Please design the body of a small two-wheel classroom robot; 3,000 a year, at most 130 g. Datum: middle of the top's front edge, x back, depths down, in mm.

Two gear motors, 22.5 high and 18.8 thick, lie flat inside, outer faces at y ±43.1, 5.4 shafts at x 86.5, depth 18.5. Ahead of each shaft: M3 bolts at 20.5, 8.75 above and below; a pip, 4 across and 1.8 high, at 11; a 3.6 wide lug, 1 proud, at 31.5. Wheel hubs start at y ±46.1.

A ball caster seats at depth 31, with M3 screws at x 10, y ±20.

On top: 0.5 kg, an Arduino Uno R3 or Raspberry Pi on M3 standoffs, and a 23 x 12.2 micro servo. M4 construction parts go in front (eight holes on a 16 circle, 8 bore) and behind (8 pitch).

Pupils will drive it into walls with 0.18 J.

Everything bolts to flat faces at right angles, so I fold one sheet: deck, side walls, end walls and two return flanges. The front flange seats the caster. At 3,000 a year, laser and brake avoid a press tool.

M3 threads need depth, and 1.9 mm gives 3.8 turns. In 5052-H32 the frame weighs about 115 g; steel of that gauge would weigh almost three times as much. The bends have a 1.9 mm inside radius, since this alloy can crack if folded tighter.

The side walls' outer faces lie at y ±45, 1.1 mm from the hubs. They run on as arms and rear tabs for the M4 parts. At the hub pattern 7.6 x 1.9 mm of arm remains, good for about 2.7 kN head-on; a slanting hit must be tested.

Threads, and five openings beside the bends, are cut after folding. The Pi gets three corners, because its fourth hole falls 1.5 mm from one of the Uno's.

The part in CadQuery (millimetres):

```python
"""Frame."""

import math
import cadquery as cq

SHEET = 1.9
BEND_R = SHEET
BEND = BEND_R + SHEET
DECK_L, DECK_W, DECK_Z = 114, 90, 51
END_WALL_DEPTH, END_WALL_W = 31, 85.4
CORNER_STEP, CORNER_RELIEF_D = 1.8, 1.9  # corners open as far as the bends reach
FRONT_FLANGE_L, REAR_FLANGE_L, REAR_FLANGE_W, FLANGE_CORNER_R = 16, 15, 48, 5
M3, M3_CLEAR, M4_CLEAR = 3, 3.4, 4.2
CABLE_HOLE_D, CABLE_HOLE_X, CABLE_HOLE_Y = 10, 14.8, 35
CENTRE_HOLE_D, CENTRE_HOLE_X = 12.5, 56.5
BOARD_HOLE_D, BOARD_HOLE_X, BOARD_HOLE_Y = 6, (23.7, 95.6), (17.7, -5.5)
TAIL_HOLE_AT = (108, -12)
SERVO_X, SERVO_L, SERVO_W, SERVO_SCREW_SPAN = 28.8, 24, 12.5, 31.6  # takes an SG90 micro servo, 23 x 12.2
SLOT_W = 3.3
NOSE_X, NOSE_SLOT_Y, NOSE_SLOT_L, NOSE_PITCH = 5.7, 23.4, 18, 5
DECK_SLOTS = [  # x, y, length, angle
    (29.8, 30, 13.2, 0), (29.8, -30, 13.2, 0), (55.1, 18.5, 11.3, 0), (55.1, -24.4, 23.3, 90),
    (79.3, 17.1, 8.7, 0), (87, 0, 23.5, 0), (87, -17.1, 23.5, 0)]
ARROW_X, ARROW_Y, ARROW_L, ARROW_W, ARROW_HEAD_L, ARROW_HEAD_W = 85.6, 33.2, 14.2, 2, 4.4, 4
CONTROLLER_X, CONTROLLER_Y = 109.5, -19.8
UNO_HOLES = [(0, 0), (48.26, 1.27), (33.02, 52.07), (5.08, 52.07)]  # Arduino Uno R3
PI_HOLES = [(0, 58), (49, 58)]  # with the corner, three of a Raspberry Pi's 58 x 49; the Uno's second hole takes the place of its fourth
DECK_TAPS = [  # M3, for the user's standoffs
    (NOSE_X, -NOSE_PITCH), (NOSE_X, 0), (NOSE_X, NOSE_PITCH), (13.7, 12.2), (13.7, -12.2), (17.7, 18.4), (17.7, -18.4),
    (31.8, 18), (33.7, 38.6), (43.7, -25.7), (55.1, 24.4), (87.5, 17.8), (87.5, -5),
    *[(CONTROLLER_X - ahead, CONTROLLER_Y + right) for ahead, right in UNO_HOLES + PI_HOLES]]
ARM_X, ARM_DEPTH, ARM_R = -16, 19.5, 12
ARM_BORE, ARM_CIRCLE, ARM_HOLES = 8, 16, 8
TAB_KNEE_X, TAB_END_X, TAB_ANGLE, TAB_CORNER_R = 112, 143, 23.5, 3.5
TAB_HOLE_X, TAB_PITCH = 139.3, 8
ELL_X, ELL_DEPTH, ELL_LONG, ELL_SHORT, ELL_W, ELL_R = 14.5, 11, 12.2, 8, 4, 1.5
SHAFT_HOLE_D, PIP_HOLE_D = 8, 4.5  # behind the wheels
HOOK_HOLE_D = 6
FACE_HOLE_Y, BROW_HOLE_Y, FACE_DEPTHS = 24, 8, (8, 23)
EYE_Y, EYE_DEPTH, EYE_L, EYE_SAG = 16, 16, 14, 1.2
EYE_W = 1.5  # the narrowest slit that the laser cuts in this sheet
CASTER_X, CASTER_PITCH, SPARE_HOLE_Y = 10, 40, 32
REAR_HOLE_X, REAR_HOLE_Y = 106.5, 8
DECK_FLAT_L, DECK_FLAT_W = DECK_L - 2 * BEND, DECK_W - 2 * BEND
UP, DOWN, AHEAD, ASTERN, LEFT, RIGHT = (0, 0, 1), (0, 0, -1), (-1, 0, 0), (1, 0, 0), (0, -1, 0), (0, 1, 0)
FOLDS = {
    "front": ((BEND, 0, -BEND), UP, AHEAD, DECK_FLAT_W),
    "rear": ((DECK_L - BEND, 0, -BEND), UP, ASTERN, DECK_FLAT_W),
    "left": ((DECK_L / 2, -DECK_FLAT_W / 2, -BEND), UP, LEFT, DECK_FLAT_L),
    "right": ((DECK_L / 2, DECK_FLAT_W / 2, -BEND), UP, RIGHT, DECK_FLAT_L),
    "front flange": ((BEND, 0, BEND - END_WALL_DEPTH), AHEAD, DOWN, END_WALL_W),
    "rear flange": ((DECK_L - BEND, 0, BEND - END_WALL_DEPTH), ASTERN, DOWN, REAR_FLANGE_W)}
SLITS = [("front", (0, NOSE_SLOT_Y, 0), 16, 35, 80), ("front", (0, 0, 0), 13, 35, 80), ("front", (0, -NOSE_SLOT_Y, 0), 16, 35, 80),
         ("right", (-4.6, 0, 0), 22, 35, 80), ("rear", (0, 36.5, 0), 5, 45, 90), ("rear", (0, -26.2, 0), 9, 45, 90)]
BOLT_X = -20.5
BOLT_PITCH = 17.5
HOOK_X = -31.5
MODULE = 0.5
STAGE_2 = (10, 34)
PIN_X = -MODULE * sum(STAGE_2) / 2
WHEEL_D = 65
AXLE_X, AXLE_Z = 86.5, WHEEL_D / 2


def slope(degrees):
    return math.tan(math.radians(degrees))


def polar(radius, degrees):
    return radius * math.cos(math.radians(degrees)), radius * math.sin(math.radians(degrees))


def both_sides(x, y):
    return [(x, y), (x, -y)]


def deck_panel():
    """In x and y."""
    deck = (
        cq.Workplane("XY")
        .moveTo(DECK_L / 2, 0).rect(DECK_FLAT_L, DECK_FLAT_W).extrude(-SHEET)
        .moveTo(CENTRE_HOLE_X, 0).circle(CENTRE_HOLE_D / 2).cutBlind(-SHEET)
        .pushPoints([(x, y) for x in BOARD_HOLE_X for y in BOARD_HOLE_Y]).circle(BOARD_HOLE_D / 2).cutBlind(-SHEET)
        .moveTo(SERVO_X, 0).rect(SERVO_L, SERVO_W).cutBlind(-SHEET)
        .moveTo(SERVO_X, 0).slot2D(SERVO_SCREW_SPAN, SLOT_W).cutBlind(-SHEET)
    )
    for x, y, length, angle in DECK_SLOTS:
        deck = deck.moveTo(x, y).slot2D(length, SLOT_W, angle).cutBlind(-SHEET)
    half_arrow = [(ARROW_HEAD_L, ARROW_HEAD_W / 2), (ARROW_HEAD_L, ARROW_W / 2), (ARROW_L, ARROW_W / 2)]
    arrow = [(0, 0), *[(x, -y) for x, y in half_arrow], *half_arrow[::-1]]
    for x, y in both_sides(ARROW_X, ARROW_Y):
        deck = deck.polyline([(x + dx, y + dy) for dx, dy in arrow]).close().cutBlind(-SHEET)
    return deck


def side_panel():
    """In x and z: the wall with its front arm and its rising rear tab."""
    top, bottom = ARM_R - ARM_DEPTH, -ARM_R - ARM_DEPTH
    rise = (TAB_END_X - TAB_KNEE_X) * slope(TAB_ANGLE)
    nose, step = BEND - CORNER_STEP, -BEND - CORNER_STEP
    last_hole = cq.Vector(TAB_HOLE_X, (TAB_HOLE_X - TAB_KNEE_X) * slope(TAB_ANGLE) - ARM_DEPTH)
    pitch = cq.Vector(*polar(TAB_PITCH, TAB_ANGLE))
    shaft_x, shaft_z = AXLE_X, AXLE_Z - DECK_Z
    side = (
        cq.Workplane("XZ")
        .polyline([(ARM_X, bottom), (TAB_KNEE_X, bottom), (TAB_END_X, bottom + rise), (TAB_END_X, top + rise),
                   (TAB_KNEE_X, top), (TAB_KNEE_X, step), (DECK_L - BEND, -BEND),
                   (BEND, -BEND), (nose, step), (nose, top), (ARM_X, top)])
        .threePointArc((ARM_X - ARM_R, -ARM_DEPTH), (ARM_X, bottom))
        .close()
        .extrude(SHEET)
    )
    side = side.edges("|Y and >X").fillet(TAB_CORNER_R)
    side = side.edges("|Y").edges("<Z").edges(">X").fillet(TAB_CORNER_R)
    side = (
        side
        .pushPoints([(nose - CORNER_RELIEF_D / 4, top), (TAB_KNEE_X + CORNER_RELIEF_D / 4, top)])
        .circle(CORNER_RELIEF_D / 2).cutBlind(SHEET)
        .moveTo(ARM_X, -ARM_DEPTH).circle(ARM_BORE / 2).cutBlind(SHEET)
        .moveTo(ARM_X, -ARM_DEPTH).polygon(ARM_HOLES, ARM_CIRCLE, forConstruction=True).vertices()
        .circle(M4_CLEAR / 2).cutBlind(SHEET)
        .pushPoints([last_hole - pitch * k + cq.Vector(0, row) for k in range(3) for row in (TAB_PITCH, -TAB_PITCH)])
        .circle(M4_CLEAR / 2).cutBlind(SHEET)
        .pushPoints([last_hole - pitch]).slot2D(2 * TAB_PITCH + M4_CLEAR, M4_CLEAR, TAB_ANGLE).cutBlind(SHEET)
    )
    left, right = ELL_X - ELL_W / 2, ELL_X + ELL_W / 2
    upper, lower = -ELL_DEPTH + ELL_W / 2, -ELL_DEPTH - ELL_W / 2
    turn_x, turn_z = right + ELL_R, lower - ELL_R
    foot, end = -ELL_DEPTH - ELL_SHORT, ELL_X + ELL_LONG
    side = (
        side
        .moveTo(left, foot)
        .lineTo(left, turn_z)
        .tangentArcPoint((turn_x, upper), relative=False)
        .lineTo(end, upper)
        .tangentArcPoint((end, lower), relative=False)
        .lineTo(turn_x, lower)
        .tangentArcPoint((right, turn_z), relative=False)
        .lineTo(right, foot)
        .tangentArcPoint((left, foot), relative=False)
        .close()
        .cutBlind(SHEET)
    )
    for x, z, diameter in [(0, 0, SHAFT_HOLE_D), (PIN_X, 0, PIP_HOLE_D), (HOOK_X, 0, HOOK_HOLE_D),
                           (BOLT_X, BOLT_PITCH / 2, M3_CLEAR), (BOLT_X, -BOLT_PITCH / 2, M3_CLEAR)]:
        side = side.moveTo(shaft_x + x, shaft_z + z).circle(diameter / 2).cutBlind(SHEET)
    return side


def end_panel(x, *lower_edge):
    """In y and z: an end wall, from the deck's bend down through the points of its right edge."""
    edge = [*lower_edge, (END_WALL_W / 2, -BEND - CORNER_STEP), (DECK_FLAT_W / 2, -BEND)]
    return (
        cq.Workplane("YZ", origin=(x, 0, 0))
        .polyline([*edge, *[(-y, z) for y, z in edge[::-1]]]).close()
        .extrude(SHEET)
    )


def front_panel():
    front = end_panel(0, (END_WALL_W / 2, BEND - END_WALL_DEPTH))
    eye_r = (EYE_L ** 2 / 4 + EYE_SAG ** 2) / (2 * EYE_SAG)
    half_angle = math.degrees(math.asin(EYE_L / 2 / eye_r))
    outer, inner = eye_r + EYE_W / 2, eye_r - EYE_W / 2
    for eye_y in (EYE_Y, -EYE_Y):

        def rim(radius, angle):
            y, z = polar(radius, angle - 90)
            return eye_y + y, eye_r - EYE_DEPTH - EYE_SAG + z

        front = (
            front
            .moveTo(*rim(outer, -half_angle))
            .threePointArc(rim(outer, 0), rim(outer, half_angle))
            .tangentArcPoint(rim(inner, half_angle), relative=False)
            .threePointArc(rim(inner, 0), rim(inner, -half_angle))
            .tangentArcPoint(rim(outer, -half_angle), relative=False)
            .close()
            .cutBlind(SHEET)
        )
    return (
        front
        .pushPoints([(y, -FACE_DEPTHS[0]) for y in (BROW_HOLE_Y, -BROW_HOLE_Y)])
        .circle(M3_CLEAR / 2).cutBlind(SHEET)
        .pushPoints([(y, -depth) for y in (FACE_HOLE_Y, -FACE_HOLE_Y) for depth in FACE_DEPTHS])
        .circle(M4_CLEAR / 2).cutBlind(SHEET)
    )


def rear_panel():
    return end_panel(DECK_L - SHEET, (REAR_FLANGE_W / 2, BEND - END_WALL_DEPTH), (END_WALL_W / 2, -FACE_DEPTHS[0]))


def flange_panel(root, tip, width):
    """In x and y: a return flange with round corners at its tip."""
    return (
        cq.Workplane("XY", origin=(0, 0, -END_WALL_DEPTH))
        .moveTo((root + tip) / 2, 0).rect(abs(tip - root), width).extrude(SHEET)
        .edges("|Z and >X" if tip > root else "|Z and <X").fillet(FLANGE_CORNER_R)
    )


def front_flange_panel():
    return (
        flange_panel(BEND, FRONT_FLANGE_L, END_WALL_W)
        .pushPoints(both_sides(CASTER_X, SPARE_HOLE_Y)).circle(M4_CLEAR / 2).cutBlind(SHEET)
    )


def rear_flange_panel():
    return (
        flange_panel(DECK_L - BEND, DECK_L - REAR_FLANGE_L, REAR_FLANGE_W)
        .pushPoints(both_sides(REAR_HOLE_X, REAR_HOLE_Y)).circle(M3_CLEAR / 2).cutBlind(SHEET)
    )


def bend(fold, length, start=0, end=90, offset=(0, 0, 0), over=0):
    """A length of a fold between two angles, in its place; over widens it on both faces."""
    centre, before, after, _ = FOLDS[fold]
    plane = cq.Plane(
        origin=cq.Vector(*centre) + cq.Vector(*offset),
        xDir=cq.Vector(*before),
        normal=cq.Vector(*before).cross(cq.Vector(*after)))
    outer, inner, middle = BEND + over, BEND_R - over, (start + end) / 2
    return (
        cq.Workplane(plane)
        .moveTo(*polar(inner, start))
        .lineTo(*polar(outer, start))
        .threePointArc(polar(outer, middle), polar(outer, end))
        .lineTo(*polar(inner, end))
        .threePointArc(polar(inner, middle), polar(inner, start))
        .close()
        .extrude(length / 2, both=True)
    )


DRILL_DEPTH = SHEET + 1

side = side_panel()
panels = [side.translate((0, SHEET - DECK_W / 2, 0)), side.translate((0, DECK_W / 2, 0)),
          front_panel(), rear_panel(), front_flange_panel(), rear_flange_panel()]
frame = deck_panel()
for panel in panels:
    frame = frame.union(panel)
for fold, (*_, length) in FOLDS.items():
    frame = frame.union(bend(fold, length))
for fold, offset, length, start, end in SLITS:
    frame = frame.cut(bend(fold, length, start, end, offset, over=0.2))

frame = (
    frame
    .pushPoints(DECK_TAPS).circle(M3 / 2).cutBlind(-DRILL_DEPTH)
    .pushPoints([TAIL_HOLE_AT]).circle(BOARD_HOLE_D / 2).cutBlind(-DRILL_DEPTH)
    .pushPoints(both_sides(CABLE_HOLE_X, CABLE_HOLE_Y)).circle(CABLE_HOLE_D / 2).cutBlind(-DRILL_DEPTH)
)
caster_taps = (
    cq.Workplane("XY", origin=(0, 0, -END_WALL_DEPTH))
    .pushPoints(both_sides(CASTER_X, CASTER_PITCH / 2)).circle(M3 / 2).extrude(DRILL_DEPTH)
)
frame = frame.cut(caster_taps)

# too close to the front bend for the laser, so milled in the folded frame
frame = frame.pushPoints(both_sides(NOSE_X, NOSE_SLOT_Y)).slot2D(NOSE_SLOT_L, SLOT_W, 90).cutBlind(-DRILL_DEPTH)

result = frame
```
